- Purpose: pass the turn of a mower's height knob to a ring-shaped cam, and keep the cutter deck from rising off it.
- Datum: the cam's seat; heights run up.
- Cam: ring 93 mm across with a rising ramp, 36 mm per turn. One block, about 35 mm wide, stands up to 53 mm.
- Follower on the ramp: 10 mm spout, axis between 8 and 38 mm.
- Inside: fixed sleeve 84 mm across, up to 48 mm; motor and leads rise to 69 mm.
- Cover above: underside at 78.2 mm; seal bore 19.3 mm from 80 to 83 mm for an O-ring 15.5 × 2; then a bearing bore up to 93 mm, narrowing from 16.3 to 16.0 mm.
- Knob: sits from 97 to 110 mm on a 12 mm stub with flats 8.8 mm apart, held by a 3.5 mm screw.
- About 1 N m by hand; rain reaches the shaft.
- Yearly need: 20,000.

Everything here slides or turns, so it is moulded in acetal, with cap, ramp and shaft in one piece.

The lower edge is a helix with the cam's 36 mm lead. It stays 10.5 mm above the cam's ramp, so the spout has slight play but can't lift. A recess fits over the cam's tall block with 0.1 mm of play and carries the torque.

The 3 mm top lies at 75 to 78 mm, clear of the motor's leads and just under the cover. The 16 mm shaft leaves 1.65 mm for the 2 mm O-ring, a squeeze of about 17%. A collar at its foot ends at 80 mm and keeps the ring in the straight part of the bore. An 18° taper at the shaft's shoulder leads it through the ring.

The shaft is cored from below, which keeps its wall near 3 mm and avoids sinks.

The part in CadQuery (millimetres):

```python
"""Cam hood. The upper half of the barrel cam, with the knob's shaft. The cam's seat lies at z = 107."""

import math
import cadquery as cq

PILOT_M = 2.8
DRAFT = 0.8  # of ribs, deep bosses and bores
ROOT = 0.8  # the radius at the foot of ribs and bosses that carry load
LIFT = 15
SPOUT_Z = 130
SPOUT_D = 10
GUIDE_Z = 104
GUIDE_FLANGE = 3
GUIDE_R = 42
CAM_LEAD, CAM_R, CAM_DOG, HOOD_TOP = 36, 46.3, 160, 185
KNOB_TURN = 360 * LIFT / CAM_LEAD
KNOB_SHAFT = 16
KNOB_STUB = (204, 217)
GLAND_LOW = HOOD_TOP + 2
LEAD_IN = 18


def tan(degrees):
    return math.tan(math.radians(degrees))


def outline(points):
    """A sketch of corners (u, v) or (u, v, c) on the plane XZ; it starts at a sharp corner."""
    def toward(at, other):
        share = at[2] / math.dist(at[:2], other[:2])
        return (at[0] + (other[0] - at[0]) * share, at[1] + (other[1] - at[1]) * share)

    sketch = cq.Workplane("XZ").moveTo(*points[0])
    for before, at, after in zip(points, points[1:], points[2:] + points[:1]):
        if len(at) > 2:
            start, end = toward(at, before), toward(at, after)
            sketch = sketch.lineTo(*start).bezier([start, at[:2], end])
        else:
            sketch = sketch.lineTo(*at)
    return sketch.close()


def pilot(mouth, end, d):
    """The cored hole for a thread-forming screw; it has its size a third of the way down the thread."""
    r, depth = (d + 0.12) / 2, mouth - end
    return cq.Solid.makeCone(r, r - depth * tan(1), depth, cq.Vector(0, 0, mouth), cq.Vector(0, 0, -1))


def ramp(middle, low, high, turn):
    """A right-handed helical bar through the cam's wall, centred on the spout, from low to high about its middle."""
    steps = [-turn + k * turn / 12 for k in range(25)]
    corners = [(GUIDE_R - 2, low), (CAM_R + 2, low), (CAM_R + 2, high), (GUIDE_R - 2, high)]
    sections = [
        cq.Wire.makePolygon(
            [cq.Vector(0, r, middle + z + CAM_LEAD * t / 360) for r, z in corners], close=True
        ).rotate(cq.Vector(0, 0, 0), cq.Vector(0, 0, 1), t)
        for t in steps
    ]
    return cq.Workplane(obj=cq.Solid.makeLoft(sections))


SLOT_HALF = SPOUT_D / 2 * math.hypot(1, CAM_LEAD / (2 * math.pi * GUIDE_R)) + 0.05  # upright, from the spout's axis to a ramp
CAM_Z = GUIDE_Z + GUIDE_FLANGE


def dog(play=0):
    """The cam's tall part, between the ends of its ramp; the spout stops on its flanks."""
    half = math.radians(180 - KNOB_TURN)
    gap = SPOUT_D / 2 + 0.1 - play
    flank = [
        (side * (r * math.sin(half) - gap * math.cos(half)), -r * math.cos(half) - gap * math.sin(half))
        for side, r in ((-1, 25), (-1, 62), (1, 62), (1, 25))
    ]
    return (
        cq.Workplane("XY", origin=(0, 0, CAM_Z))
        .polyline(flank)
        .close()
        .extrude(CAM_DOG - CAM_Z, taper=0.6)
    )


def knob_stub():
    """The end of the knob's shaft, with two flats."""
    low, high = KNOB_STUB
    grow = (high - low) * tan(DRAFT)
    flats = (
        cq.Workplane("XY", origin=(0, 0, low))
        .rect(8.8 + 2 * grow, 14 + 2 * grow)
        .extrude(high - low, taper=DRAFT)
    )
    peg = cq.Solid.makeCone(6, 6 - grow, high - low, cq.Vector(0, 0, low), cq.Vector(0, 0, 1))
    return cq.Workplane(obj=peg).intersect(flats)


(low, high), shaft = KNOB_STUB, KNOB_SHAFT / 2
hood = outline([
    (GUIDE_R + 1, CAM_Z + 5),
    (CAM_R - 0.8, CAM_Z + 5),
    (CAM_R + 0.2, HOOD_TOP),
    (shaft + 1.4, HOOD_TOP, ROOT),
    (shaft + 1.2, GLAND_LOW),
    (shaft, GLAND_LOW, 0.3),
    (shaft - 0.3, low - 2),
    (shaft - 0.3 - 2 * tan(LEAD_IN), low),
    (0, low),
    (0, low - 2.5),
    (4.9, low - 2.5, 1.2),
    (5.3, HOOD_TOP - 3, 2),
    (GUIDE_R, HOOD_TOP - 3, 1.5),
]).revolve(360, (0, 0, 0), (0, 1, 0))
hood = hood.union(knob_stub())
hood = hood.cut(ramp(SPOUT_Z, -55, SLOT_HALF + 0.3, KNOB_TURN + 14))
hood = hood.cut(dog(0.1)).cut(cq.Workplane(obj=pilot(high, low + 1, PILOT_M)))

result = hood
```
